For each end of a motor's stator stack: keeps the wire off the steel and holds the end turns in place. Datum: the stack's end face and axis.
- Stack: twelve teeth, from radius 38.8 to 52.7, with a back ring out to 60. They are 10 mm wide, but inside radius 41 they widen into tips that leave 3 mm slot mouths. Three 3 mm holes, evenly spaced on a 111 mm circle, each on a tooth's centreline.
- Slot liners: 0.25 mm film against the slot's walls, standing 2.5 mm proud of the stack.
- Coils: 1.08 mm enamelled wire, five layers, 5.5 mm thick. The first turn enters from outside, 5.8 mm beside the tooth's centreline.
- Wires between coils run round the outside of the end turns.
- Rotor: radius 38.25, turning inside.
- A locking pin reaches in to radius 58.5.
- Winding may reach 130 °C; flame-retardant material is required.
- 40,000 a year.

Twelve wire supports on one ring are a natural moulding. PBT-GF30 V0 insulates, stays stiff when warm and meets the flame rule.

- **Saddles:** 4.5 mm high over each tooth, with 2 mm rounded edges so the wire turns gently from slot to end. They are cored from below, leaving 2 mm walls.
- **Guards:** 11 mm high inside and outside each coil. The wire reaches 4.5 + 5.5 = 10 mm, so it cannot slip off toward the rotor or housing.
- **Entry:** a 2.4 mm slot in each outer guard lines up with the first turn.
- **Outer ring:** 2 mm thick and 116 mm across, just inside the locking pin. Connecting wires run above it, round the backs of the guards.
- **Pegs:** three short tapered ones drop into the stack's holes and set the angle.

The model, in CadQuery:

```python
"""End insulator. Covers one end of the stack: a saddle on each tooth between two guards that keep the end turns in.
The wire runs from coil to coil round the back of the outer guards, and enters through a slot in each."""

import cadquery as cq
from math import cos, radians, sin

STATOR_D = 120
SHEET = 0.5
SHEETS = 100
STACK = SHEET * SHEETS
SLOTS = 12
STATOR_BORE = 77.6
TOOTH_W = 10
TOOTH_NECK = 41
TOOTH_ROOT = 52.7
PEG_CIRCLE = 111
PEG_HOLE = 3
NOTCH_DEEP = 2
LINER_T = 0.25
SADDLE_H, SADDLE_R, GUARD_H, GUARD_T, INSULATOR_T = 4.5, 2, 11, 1.8, 2
WIRE_PITCH = 1.1
ENTRY_SLOT = 2.4
SLOT_ANGLE = 360 / SLOTS
COIL_INSIDE = (TOOTH_W + 2 * LINER_T, STACK + 2 * SADDLE_H)
COIL_START = (TOOTH_ROOT - LINER_T - WIRE_PITCH / 2, (COIL_INSIDE[0] + WIRE_PITCH) / 2)
GUARD_BACK = TOOTH_ROOT + INSULATOR_T


def turned(point, angle):
    x, y, a = *point, radians(angle)
    return x * cos(a) - y * sin(a), x * sin(a) + y * cos(a)


def on_circle(diameter, count, start=0):
    return [turned((diameter / 2, 0), start + k * 360 / count) for k in range(count)]


PEGS = on_circle(PEG_CIRCLE, 3)


def on_each_tooth(body):
    shape = body.val()
    return cq.Workplane("XY").polarArray(0, 0, 360, SLOTS).eachpoint(lambda loc: shape.moved(loc))


def saddle_pockets():
    """Core each saddle out from the stack's side."""
    outline = (
        cq.Sketch()
        .rect(TOOTH_ROOT - TOOTH_NECK - 1, TOOTH_W - 2 * INSULATOR_T)
        .vertices()
        .fillet(1)
    )
    pocket = (
        cq.Workplane("XY", origin=((TOOTH_NECK + TOOTH_ROOT + 1) / 2, 0, 0))
        .placeSketch(outline)
        .extrude(SADDLE_H - INSULATOR_T, taper=3)
    )
    return on_each_tooth(pocket)


inner = STATOR_BORE / 2 + 0.3
saddle = (
    cq.Workplane("XY", origin=(inner + 1, 0, 0))
    .box(TOOTH_ROOT - inner, TOOTH_W, SADDLE_H, centered=(False, True, False))
    .edges("|X and >Z")
    .fillet(SADDLE_R)
)
slot_from, slot_to = COIL_START[1] - ENTRY_SLOT / 2, COIL_START[1] + ENTRY_SLOT / 2
guards = (
    cq.Workplane("XY")
    .polyline([(inner, -7), (inner + 1.3, -7), (TOOTH_NECK, -4.5), (TOOTH_NECK, 4.5), (inner + 1.3, 7), (inner, 7)])
    .close()
    .moveTo(GUARD_BACK - GUARD_T, -TOOTH_W)
    .rect(GUARD_T, slot_from + TOOTH_W, centered=False)
    .moveTo(GUARD_BACK - GUARD_T, slot_to)
    .rect(GUARD_T, TOOTH_W - slot_to, centered=False)
    .extrude(GUARD_H, taper=1)
)
tooth = saddle.union(guards)

peg = cq.Solid.makeCone(PEG_HOLE / 2 - 0.15, PEG_HOLE / 2 - 0.05, 2, pnt=cq.Vector(0, 0, -2))
pegs = cq.Workplane("XY").pushPoints(PEGS).eachpoint(lambda loc: peg.moved(loc))

result = (
    cq.Workplane("XY")
    .circle(STATOR_D / 2 - NOTCH_DEEP)
    .polyline(on_circle(2 * TOOTH_ROOT / cos(radians(SLOT_ANGLE / 2)), SLOTS, SLOT_ANGLE / 2))
    .close()
    .extrude(INSULATOR_T)
    .union(on_each_tooth(tooth))
    .cut(saddle_pockets())
    .union(pegs)
)
```
